Where a robot arm is slid into its dock, the front corners of its metal base scrape over a painted aluminium plate. This part is the wear surface at those corners, and one design must serve both left and right.

The plate is 4 mm thick and needs at least 1.5 mm left under the part. The top must stay level with the plate, since the arm's base lies flat on both. Take the corner point as datum: M3 screws stand 19 mm from it along each of two directions at right angles, and one of them also clamps the plate to a post. The plate's edges run as close as 6.5 mm outside those two lines, and meet in an R16.5 corner.

Up to 50 N rests on one corner. Dry indoor use; 3,000 pieces a year.

An L with equal arms fits either corner after a quarter turn, so one mould makes both. I choose glass-filled nylon, PA6-GF30: it resists scraping and is stiff enough to sit under a screw head.

The thickness is 2.5 mm, all that the plate can give up. A countersink for an M3 head takes 1.7 mm of it and leaves 0.8 mm below the cone. The arms are 10 mm wide, so 1.6 mm remains each side of the 6.8 mm countersink, and their outer edges stay 1.5 mm inside the plate's. They end 24 mm from the corner point, 5 mm past the screws.

The outer corner is rounded to R14 to follow the plate's, and the other corners to R4. The sides have 1° of draft toward the top. One weakness remains: the post screw clamps through nylon, which can creep, so its tightness should be checked in service.

The part in CadQuery (millimetres):

```python
"""Dock corner."""

import cadquery as cq

M3_CLEAR = 3.4
DRAFT = 1
CORNER_HOLES = [(0, 19), (19, 0)]
CORNER_ARM = 24
CORNER_W = 10
CORNER_T = 2.5


def countersinks(body, z, places):
    """Seats for M3 screws to ISO 10642."""
    return (
        body.faces(">Z")
        .workplane(origin=(0, 0, z))
        .pushPoints(places)
        .cskHole(M3_CLEAR, 2 * 3.4, 90)
    )


def corner_plan():
    w, arm = CORNER_W / 2, CORNER_ARM
    return (
        cq.Sketch()
        .polygon([(-w, -w), (arm, -w), (arm, w), (w, w), (w, arm), (-w, arm), (-w, -w)])
        .vertices(cq.selectors.NearestToPointSelector((-w, -w, 0)))
        .fillet(14)
        .reset()
        .vertices(">X or >Y")
        .fillet(4)
        .reset()
        .vertices(cq.selectors.NearestToPointSelector((w, w, 0)))
        .fillet(4)
        .reset()
    )


def make_dock_corner():
    corner = cq.Workplane("XY").placeSketch(corner_plan()).extrude(CORNER_T, taper=DRAFT)
    return countersinks(corner, CORNER_T, CORNER_HOLES)


result = make_dock_corner()
```
